This piece closes the top of a toy's gear box, while a post and two moving rods come up through it. Take the middle of the box as datum, X right and Y rear.

- Box outside: 100 by 52 mm. The lid lies on top of the walls.
- Each side wall, 2.5 mm thick and flush with the box's end, has a tongue 10 mm long in Y, centred at Y 0 and rising 2.5 mm.
- A fixed post, 2.5 mm in X by 15 mm in Y, passes at X 0, Y 4.5. The lid should steady it but slide over it easily.
- Two rods, 2.5 mm thick and centred at Y 10.5, sweep from X 12 to 32 on the right and the mirror of that on the left. They must not touch.
- During building the lid is lowered over the loose rods.
- A 5 mm rod must not enter anywhere.
- No glue. Yearly need: 20,000.

Everything here is an opening in a flat cover, so it is one laser-cut plate of 2.5 mm plywood, 100 by 52.

The rod slots are the main decision. They must clear a 2.5 thick rod yet refuse a 5 mm probe. At 4.5 wide they leave 1 on each face of the rod. They run from X 8 to X 42, 34 long, against a sweep of 12 to 32. The spare length makes it easier to catch the loose rod tops as the lid comes down.

The post's slot is 2.8 by 15.3. Play of 0.15 all round lets the lid slide down and still steadies the post against a sideways push.

At each end an open notch takes the side wall's tongue. Its two ends bow inward and are 9.8 apart at the crests, so the 10 mm tongue is gripped by 0.1 at each. The lid presses on and pulls off by hand.

CAD program (FreeCAD, mm):

```python
"""Lid."""

import FreeCAD as App
import Part
from FreeCAD import Vector

NOMINAL_PLY = 2.5  # model maker's basswood plywood
PLY_OVER = 0  # set to each batch as measured, -0.15 to 0.15
PLY = NOMINAL_PLY + PLY_OVER
TAB_GRIP = 0.2  # the tab crushes the crest of each bowed mortise end by half of this
MORTISE_BOW = 0.35
SLIP = 0.3  # play of the post in the lid
BOX_WIDTH = 100
BOX_DEPTH = 52
LID_TAB = 10
ROD_SLOT = (34, 4.5)
ROD_SLOT_X = 25
POST_WIDTH = 15
POST_Y = 4.5
ROD_Y = 10.5


def mortise(tab):
    """The opening for a tab that lies along x. Its ends bow inward, and the tab crushes them."""
    tight = (tab - TAB_GRIP) / 2
    wide = tight + MORTISE_BOW
    edges = []
    for end in (1, -1):
        start = Vector(end * wide, -end * PLY / 2, 0)
        corner = Vector(end * wide, end * PLY / 2, 0)
        edges.append(Part.Arc(start, Vector(end * tight, 0, 0), corner).toShape())
        edges.append(Part.LineSegment(corner, Vector(-end * wide, end * PLY / 2, 0)).toShape())
    return Part.Face(Part.Wire(edges)).extrude(Vector(0, 0, PLY))


def block(width, depth, x=0, y=0):
    """A block as thick as the plywood, centred on x, y."""
    return Part.makeBox(width, depth, PLY, Vector(x - width / 2, y - depth / 2, 0))


lid = block(BOX_WIDTH, BOX_DEPTH)
for side in (-1, 1):
    opening = mortise(LID_TAB)
    opening.Placement = App.Placement(
        Vector(side * (BOX_WIDTH - PLY) / 2, 0, 0), App.Rotation(Vector(0, 0, 1), 90)
    )
    lid = lid.cut(opening)
lid = lid.cut(block(PLY + SLIP, POST_WIDTH + SLIP, 0, POST_Y))
for x in (-ROD_SLOT_X, ROD_SLOT_X):
    lid = lid.cut(block(*ROD_SLOT, x, ROD_Y))

result = lid
Part.show(result)
```
